- Closes the free end of a positioning stage and steadies its ball screw there. The screw grows with heat and must be able to slide lengthwise.
- Heights count from the bench, sideways sizes from the centreline, depths from the base's end face.
- Base: M5 threads at ±26, height 29, and ±29, height 8.7; two 4 mm dowels at ±26, height 18.5, standing 4 mm out.
- Screw: axis at height 29, bearing 22 mm outside and 6 wide, lying 3 to 9 mm deep. The tip, 32 mm deep, stays reachable.
- Two bumpers, 16 mm across and 20 long on M4 × 6 studs, at ±10.5, height 53.5, standing 14 mm into the travel.
- Cover: underside at height 64, M4 screws at ±29, 7 mm deep.
- An encoder may be added outside on four M4 screws at ±19.5, heights 12.75 and 45.25.
- Worst load: 6.1 kN on the bumpers together.
- 300 a year, indoors.

The plate has to place a bearing accurately and survive a crash well above its fixing screws. I mill it from 6061 and anodise it; the bearing bore and dowel holes are cut together with the face that lies on the base, so they stay square to it.

It is 73 mm wide and 16 thick. The crash bends it about the upper screws with 6.1 kN × 24.5 mm = 149 N m. Even if only 33 mm of width is counted, beside the bore and the screw heads, that gives about 106 MPa, well within 6061-T6.

The 22 mm bore runs straight through with no shoulder, so the bearing can slide. Bumper pockets 6 mm deep leave the needed 14 mm of each bumper proud. The lower edge stops 0.5 mm above the bench, so that only the base rests on it. The M5 heads are sunk 6 mm, clear of an added encoder.

The model, in OpenSCAD:

```openscad
// End plate. z = 0 lies on the base; y is the height.

$fn = 96;
eps = 0.01;

PITCH = 0.7;  // M4
CLEAR = 5.5;  // M5
CBORE = 9;    // M5
LEAD_IN = 0.5;
EDGE = 0.3;
DRILL_POINT = 140;
DOWEL_L = 10;
DOWEL_DEEP = 6;
DOWEL_ENTERS = DOWEL_L - DOWEL_DEEP + 0.3;
DOWEL_PILOT = 3.8;
PILOT_PAST = 0.5;
DOWEL_SLIP = 4.03;
BODY_W = 73;
SCREW_Z = 29;
END_SCREWS = [for (p = [[26, SCREW_Z], [29, 8.7]], side = [-1, 1]) [side * p[0], p[1]]];
DOWELS = [for (side = [-1, 1]) [side * 26, 18.5]];
PLATE_T = 16;
PLATE_TOP = 64;
PLATE_LIFT = 0.5;
PLATE_SINK = 6;
FREE_D = 22;
ACCESSORY = [for (side = [-1, 1], way = [-1, 1]) [side * 19.5, SCREW_Z + way * 16.25]];
ACCESSORY_TAP = 9.5;
SPARE_HOLE = [-12, 10.5];
SPARE_D = 3;
BUMPER_POCKET = 18.5;
BUMPER_SUNK = 6;
BUMPERS = [for (side = [-1, 1]) [side * 10.5, 53.5]];
STUD_D = 4;
STUD_TAP = 7.1;
COVER_Y = -11.5;
COVER_SCREW_X = 29;
COVER_END = 4.5;
COVER_TAP = 10.5;
COVER_SCREW_Y = COVER_Y + COVER_END;

function drill_depth(thread) = thread + 2 * PITCH;

function point_length(d) = d / 2 / tan(DRILL_POINT / 2);

// A blind tapped hole that runs down from z = 0, with its tap drill.
module tapped(d, thread) {
    core = d - PITCH;
    deep = drill_depth(thread);
    rotate_extrude()
        polygon([
            [0, eps], [d / 2, eps], [d / 2, -thread], [core / 2, -thread],
            [core / 2, -deep], [0, -deep - point_length(core)]
        ]);
}

// A blind dowel hole that runs down from z = 0, with its lead-in and its pilot drill.
module reamed(d, deep) {
    pilot = DOWEL_PILOT / 2;
    rotate_extrude()
        polygon([
            [0, eps], [d / 2 + EDGE + eps, eps], [d / 2, -EDGE], [d / 2, -deep],
            [pilot, -deep], [pilot, -deep - PILOT_PAST],
            [0, -deep - PILOT_PAST - point_length(2 * pilot)]
        ]);
}

// The free hole through the plate, chamfered at both faces.
module free_hole() {
    r = FREE_D / 2;
    wide = r + LEAD_IN + eps;
    rotate_extrude()
        polygon([
            [0, -eps], [wide, -eps], [r, LEAD_IN],
            [r, PLATE_T - LEAD_IN], [wide, PLATE_T + eps], [0, PLATE_T + eps]
        ]);
}

// A through hole with its screw head sunk into the top face.
module counterbored() {
    translate([0, 0, -eps])
        cylinder(h = PLATE_T + 2 * eps, d = CLEAR);
    translate([0, 0, PLATE_T - PLATE_SINK])
        cylinder(h = PLATE_SINK + eps, d = CBORE);
}

difference() {
    translate([-BODY_W / 2, PLATE_LIFT, 0])
        cube([BODY_W, PLATE_TOP - PLATE_LIFT, PLATE_T]);

    translate([0, SCREW_Z, 0])
        free_hole();

    for (p = END_SCREWS)
        translate(p)
            counterbored();

    for (p = ACCESSORY)
        translate([p[0], p[1], PLATE_T])
            tapped(4, ACCESSORY_TAP);

    translate([SPARE_HOLE[0], SPARE_HOLE[1], -eps])
        cylinder(h = PLATE_T + 2 * eps, d = SPARE_D);

    for (p = DOWELS)
        translate(p)
            rotate([180, 0, 0])
                reamed(DOWEL_SLIP, DOWEL_ENTERS);

    for (p = BUMPERS) {
        translate([p[0], p[1], -eps])
            cylinder(h = BUMPER_SUNK + eps, d = BUMPER_POCKET);
        translate([p[0], p[1], BUMPER_SUNK])
            rotate([180, 0, 0])
                tapped(STUD_D, STUD_TAP);
    }

    for (side = [-1, 1])
        translate([side * COVER_SCREW_X, PLATE_TOP, -COVER_SCREW_Y])
            rotate([-90, 0, 0])
                tapped(4, COVER_TAP);
}
```
